Two of these lock a plugged-in relay to its socket, one at each end, worked by a finger. All positions are from the pivot axis: inward is towards the relay, up is away from the panel.

- The pivot is held in two eyes 2.32 mm wide and open at the top, in cheeks 3.3 apart inside and 5.7 outside. Once the socket's body is on, its ceiling over the cheeks, 1.3 above the pivot, keeps the stubs from lifting out.
- The relay's rim is 1 mm thick, its inner face 5.5 inward and its top 11.3 up. It must be held against 15 N upward.
- Locking and freeing take 25 N at most, without a tool.
- Unused, the part folds inward into a slot at least 3.27 wide that ends 15.6 inward. A rest there lies 11.6 to 13.6 inward, 3.1 below the pivot.
- It must swing clear of the relay and stay where it is left. The base's edge is 8 outward, 4.4 below.
- Live terminals lie 4.35 to each side of the centre plane, so it must insulate. V-0, up to 55 °C.
- 600,000 a year.

With live metal on both sides the hook has to be plastic, and it must flex over the rim, so it is PA6 V0. It is injection moulded lying flat, 3 mm thick, with the pivot stubs along the mould's pull.

The stubs are 2.4 mm in diameter. The 2.32 mm eyes pinch them by 0.08 mm, and that friction holds the hook open without a spring.

The arm curves round a deep throat to a barb with a crook behind it. At about 65° from folded the rim sits in the crook and the pull runs through the pivot, so it does not swing the hook open. The pull along that line is 16.7 N, 7.5 mm from the throat's middle. A section 3.6 x 3 mm sees about 21 MPa, and a 2 mm radius eases the corner.

A tab rises 11.5 mm above the pivot when folded, for the finger. The heel stops the outward swing on the base's edge, at about 145°.

CAD program (CadQuery, mm):

```python
"""Hook, as folded: the pivot axis is Z, inward is -X and up is +Y."""

import cadquery as cq

HOOK_T, HOOK_HEEL, HOOK_NOTCH, HOOK_TIP = 3, (-4, 8.3), (-12.5, 7.1), -3.1
HOOK_BARB, HOOK_CROOK, HOOK_THROAT = (-11.4, -1.4), (-12.4, -0.2), (-9, 7.4)
HOOK_OUTLINE = [(0, 0), (-0.9, 1.2), HOOK_HEEL, (-14.9, 11.6), (-15.5, 9.3), HOOK_NOTCH, (-14.3, 1.3),
                (-13.5, HOOK_TIP), (-12.2, HOOK_TIP), HOOK_BARB, HOOK_CROOK, HOOK_THROAT, (-1.1, -1.3)]
BOSS_R = 1.9
STUB_D = 2.4
STUB_L = 1.3

hook = cq.Workplane("XY", origin=(0, 0, -HOOK_T / 2)).polyline(HOOK_OUTLINE).close().extrude(HOOK_T)
for corner in HOOK_OUTLINE[3:-1]:
    hook = hook.edges(cq.selectors.NearestToPointSelector((*corner, 0))).fillet(
        2 if corner in (HOOK_NOTCH, HOOK_THROAT) else 0.5
    )

result = (
    hook.union(cq.Workplane("XY").cylinder(HOOK_T, BOSS_R))
    .faces("|Z").edges().fillet(0.25)
    .union(cq.Workplane("XY").cylinder(HOOK_T + 2 * STUB_L, STUB_D / 2))
)
```
